This is the turning core of a small air gripper, 1,000 a year. Heights are from its lower end. Two bearings carry it: bore 15 mm at 1 to 6, bore 17 at 20.5 to 25.5, level with the housing's top. Between them a still 17 mm housing bore feeds air at 10.8 (under the piston) and 16.2 (above it), up to 0.7 MPa. The 10 mm piston rests at 7.6. Its rod cover needs a shoulder at 25, an 11 mm bore above and a DIN 472 circlip at 27 to 28. Two levers, 3 thick, swing in the y-z plane on 3 mm pins at y ±7.5, height 34. A finger guide, 16 by 29, sits at 37.4 on M1.6 screws at (±5.8, ±10.5). Below, a lever with a 15 mm recess is held by M2.5 screws at (±5.1, 0) and a 3 mm dowel at (0, 4.8). Fitters read the angle to 5 degrees.

Cylinder, rotary air joint and head are one piece, so there is no joint between them to leak. It is 6061, turned in two chuckings, then milled, engraved and anodised.

The stem is 16.9 mm in the 17 mm bore. Three O-ring grooves separate two air grooves, and a 1 mm hole leads from each into the cylinder. The least wall round the cylinder, (14.9 − 10.5) / 2 = 2.2 mm, sees 0.7 × 5.25 / 2.2 = 1.7 MPa. The upper hole opens in a shallow relief, so the piston's seal passes it uncut on its way in.

The head is 30.5 mm across, to carry the 29 mm guide. A 3.1 mm slot takes both levers. Their pins enter from opposite sides behind M4 set screws, so a fitter can slide them out. A third set screw bears on the guide's side.

The tapped holes below stop about 0.8 mm short of the cylinder's floor. Ticks every 5 degrees, longer at each 45, are cut round the head.

CAD program (CadQuery, mm):

```python
"""Gripper body."""

import math
import cadquery as cq

PITCH = {1.6: 0.35, 2: 0.4, 2.5: 0.45, 3: 0.5, 4: 0.7, 5: 0.8}  # ISO 261 coarse
POINT = 140  # carbide drills
TAP_RUNOUT = 1.7  # pitches of drilled hole under a thread
REAM_STOCK, REAM_RUNOUT = 0.15, 0.6
EDGE, LEAD = 0.3, 0.5  # broken edge, lead-in
PRESS = 0.006
PUSH = 0.01
SLIP = 0.02
GLAND_W = 1.3
GLAND_DEEP = 0.9
SEAL_RAMP = 30
TOP_BEARING_BORE, TOP_BEARING_W = 17, 5  # 6803
LOW_BEARING_BORE, LOW_BEARING_W = 15, 5  # 6802
HOUSING_Z = 38
BODY_Z = 50
HOUSING_H = 35
BOSS_H = 2.5
HOUSING_TOP = HOUSING_H + BOSS_H
UNION_D = 17
CLOSE_PORT_Z = 28.2
OPEN_DUCT_Z = 22.8
LEVER_RIM = 1
LEVER_SCREW_X = 5.1
LEVER_TAP = (2.5, 5.7, 2.8)  # tapped holes: d, depth, mouth
DRIVE_PIN_Y = 4.8
DRIVE_HOLE = (3, 5)  # reamed holes: d, depth
BODY_UP = BODY_Z - HOUSING_Z
STEM_D, STEM_FROM, COLLAR_D = 16.9, LEVER_RIM + LOW_BEARING_W, 19.5
COLLAR_Z = HOUSING_TOP - BODY_UP
UNION_SEALS = (8.3, 13.5, 18.6)
AIR_LEVELS, AIR_W, AIR_ROOT, AIR_HOLE = (OPEN_DUCT_Z - BODY_UP, CLOSE_PORT_Z - BODY_UP), 1.6, 14.9, 1
BORE_RELIEF, BORE_RELIEF_W, BORE_RAMP = 0.25, 1.1, 25  # the piston seal passes clear of the upper air hole
HEAD_D, HEAD_FROM, HEAD_TOP = 30.5, 26, 42.5
BORE_D, BORE_FLOOR, COVER_BORE, COVER_SEAT = 10, 7.6, 11, 25
CLIP_GROOVE_D, CLIP_GROOVE_W, CLIP_T = 11.4, 1.1, 1  # DIN 472 size 11
SEAT_Z = 37.4
SLOT_W, SLOT_L, SLOT_FLOOR = 3.1, 27.4, 30.8
PIVOT_Y, PIVOT_Z, PIVOT_D, PIVOT_LENGTH = 7.5, 34, 3, 14
JACK_Z, SPOT_D, SPOT_X = 39.8, 4.2, 12
SET_TAP, JACK_TAP, SET_LENGTH = (4, 5.1, SPOT_D), (4, 5.6, SPOT_D), 4
PIVOT_HOLE = (PIVOT_D + SLIP, SET_LENGTH + PIVOT_LENGTH)  # the pin slides out once its set screw is off
GUIDE_TAP = (1.6, 4.7, 1.9)
TICK_STEP, LONG_TICK_STEP, TICK_L, LONG_TICK_L, TICK_DEEP = 5, 45, 3.1, 4.6, 0.11
FLANGE_T = 1.8
COVER_FLOAT = 0.2
CLIP_Z = COVER_SEAT + FLANGE_T + COVER_FLOAT
CLIP_GROOVE_Z = CLIP_Z + CLIP_T - CLIP_GROOVE_W / 2
GUIDE_W = 16
GUIDE_H = 5.6
GUIDE_SCREW_X = 5.8
GUIDE_SCREW_Y = 10.5


def four(x, y):
    return [(x, y), (-x, y), (-x, -y), (x, -y)]


def tap_drill(d):
    return round(d - PITCH[d], 2)


def tap_drill_depth(d, depth):
    return depth + TAP_RUNOUT * PITCH[d]


def point_length(d):
    return d / 2 / math.tan(math.radians(POINT / 2))


def ramp(rise, angle=SEAL_RAMP):
    """Length of a cone that rises so far on the radius."""
    return rise / math.tan(math.radians(angle))


def flank(x):
    """A face that looks outward along x; places on it are (rightward as seen, z)."""
    way = math.copysign(1, x)
    return cq.Plane(origin=(x, 0, 0), xDir=(0, way, 0), normal=(way, 0, 0))


def underside(z):
    """A face that looks down; places on it are (-x, y)."""
    return cq.Plane(origin=(0, 0, z), xDir=(-1, 0, 0), normal=(0, 0, -1))


def turned(*steps):
    """A round shape, from (diameter, z) along its outline."""
    ends = [(0, z) for d, z in (steps[-1], steps[0]) if d]
    outline = [(d / 2, z) for d, z in steps] + ends
    return cq.Workplane("XZ").polyline(outline).close().revolve(360, (0, 0), (0, 1))


def groove(inner, outer, z, width):
    """A ring groove, with its middle at z."""
    return (
        cq.Workplane("XZ")
        .moveTo((inner + outer) / 4, z)
        .rect((outer - inner) / 2, width)
        .revolve(360, (0, 0), (0, 1))
    )


def spigot(d, root, end, lead=EDGE):
    """A round boss with a chamfered end."""
    return turned((d, root), (d, end - math.copysign(lead, end - root)), (d - 2 * lead, end))


def drilled(d, depth):
    return turned((d, 0), (d, -depth), (0, -depth - point_length(d)))


def tapped(d, depth, mouth):
    core, deep = tap_drill(d), tap_drill_depth(d, depth)
    return turned((mouth, 0), (d, (d - mouth) / 2), (d, -depth), (core, -depth), (core, -deep), (0, -deep - point_length(core)))


def reamed(d, depth):
    core, deep = d - REAM_STOCK, depth + REAM_RUNOUT
    return turned((d + 2 * EDGE, 0), (d, -EDGE), (d, -depth), (core, -depth), (core, -deep), (0, -deep - point_length(core)))


def holes(part, tool, face, places):
    """Sinks a hole of that shape into the part, at each place on the face."""
    shape = tool.val()
    return part.cut(cq.Workplane(face).pushPoints(places).eachpoint(lambda place: shape.moved(place), True))


def stem_profile():
    """(diameter, z) from the lower end of the gripper body to the underside of its head."""
    pilot, low, top = LOW_BEARING_BORE - PUSH, LOW_BEARING_BORE + PRESS, TOP_BEARING_BORE + PRESS
    seat = COLLAR_Z - TOP_BEARING_W
    return [(pilot - 2 * EDGE, 0), (pilot, EDGE), (pilot, LEVER_RIM), (low, LEVER_RIM + EDGE), (low, STEM_FROM), (STEM_D - 2 * EDGE, STEM_FROM), (STEM_D, STEM_FROM + EDGE),
            (STEM_D, seat - EDGE), (top, seat), (top, COLLAR_Z), (COLLAR_D, COLLAR_Z), (COLLAR_D, HEAD_FROM)]


def cylinder_profile():
    """(diameter, z) down the bore: the seat of the rod cover, a lead-in, and the relief in which the upper air hole opens."""
    wide, slope = BORE_D + 2 * BORE_RELIEF, ramp(BORE_RELIEF, BORE_RAMP)
    high, low = AIR_LEVELS[1] + BORE_RELIEF_W / 2, AIR_LEVELS[1] - BORE_RELIEF_W / 2
    return [(COVER_BORE + 2 * LEAD, SEAT_Z), (COVER_BORE, SEAT_Z - LEAD), (COVER_BORE, COVER_SEAT), (wide, COVER_SEAT), (BORE_D, COVER_SEAT - slope),
            (BORE_D, high + slope), (wide, high), (wide, low), (BORE_D, low - slope), (BORE_D, BORE_FLOOR)]


def ticks():
    """Angle and length of each line of the scale."""
    return [(angle, TICK_L if angle % LONG_TICK_STEP else LONG_TICK_L) for angle in range(0, 360, TICK_STEP)]


body = turned(*stem_profile()).union(spigot(HEAD_D, HEAD_FROM, HEAD_TOP))
# rotary union: two air grooves between three seals
for z in UNION_SEALS:
    body = body.cut(groove(UNION_D - 2 * GLAND_DEEP, UNION_D, z, GLAND_W))
for z in AIR_LEVELS:
    body = body.cut(groove(AIR_ROOT, UNION_D, z, AIR_W))
# cylinder, seat of the rod cover and circlip groove
body = body.cut(turned(*cylinder_profile()))
body = body.cut(groove(BORE_D, CLIP_GROOVE_D, CLIP_GROOVE_Z, CLIP_GROOVE_W))
for way, z in zip((-1, 1), AIR_LEVELS):
    body = holes(body, drilled(AIR_HOLE, BORE_D / 2), flank(way * UNION_D / 2), [(0, z)])
body = holes(body, tapped(*LEVER_TAP), underside(0), [(-LEVER_SCREW_X, 0), (LEVER_SCREW_X, 0)])
body = holes(body, reamed(*DRIVE_HOLE), underside(0), [(0, DRIVE_PIN_Y)])
# seat of the guide, and the slot for the levers under it
body = body.cut(cq.Workplane("XY", origin=(0, 0, SEAT_Z)).rect(GUIDE_W, 2 * HEAD_D).extrude(GUIDE_H))
body = body.cut(cq.Workplane("XY", origin=(0, 0, SLOT_FLOOR)).slot2D(SLOT_L, SLOT_W, 90).extrude(SEAT_Z - SLOT_FLOOR))
body = holes(body, tapped(*GUIDE_TAP), cq.Plane.XY(origin=(0, 0, SEAT_Z)), four(GUIDE_SCREW_X, GUIDE_SCREW_Y))
# a lever pin goes in from each side; a third set screw bears on the side of the guide
for way, z, hole in ((-1, PIVOT_Z, SET_TAP), (1, PIVOT_Z, SET_TAP), (-1, JACK_Z, JACK_TAP)):
    body = holes(body, turned((SPOT_D, HEAD_D / 2 - SPOT_X), (SPOT_D, 0)), flank(way * SPOT_X), [(PIVOT_Y, z)])
    body = holes(body, tapped(*hole), flank(way * SPOT_X), [(PIVOT_Y, z)])
for way in (-1, 1):
    body = holes(body, reamed(*PIVOT_HOLE), flank(way * SPOT_X), [(PIVOT_Y, PIVOT_Z)])
# the scale: vee lines
for length in (TICK_L, LONG_TICK_L):
    places = [
        cq.Location((0, 0, 0), (0, 0, 1), angle) * cq.Location((HEAD_D / 2, 0, 0))
        for angle, tick in ticks()
        if tick == length
    ]
    body = body.cut(
        cq.Workplane("XY", origin=(0, 0, HEAD_FROM))
        .pushPoints(places)
        .polygon(4, 2 * TICK_DEEP)
        .extrude(length)
    )

result = body
```
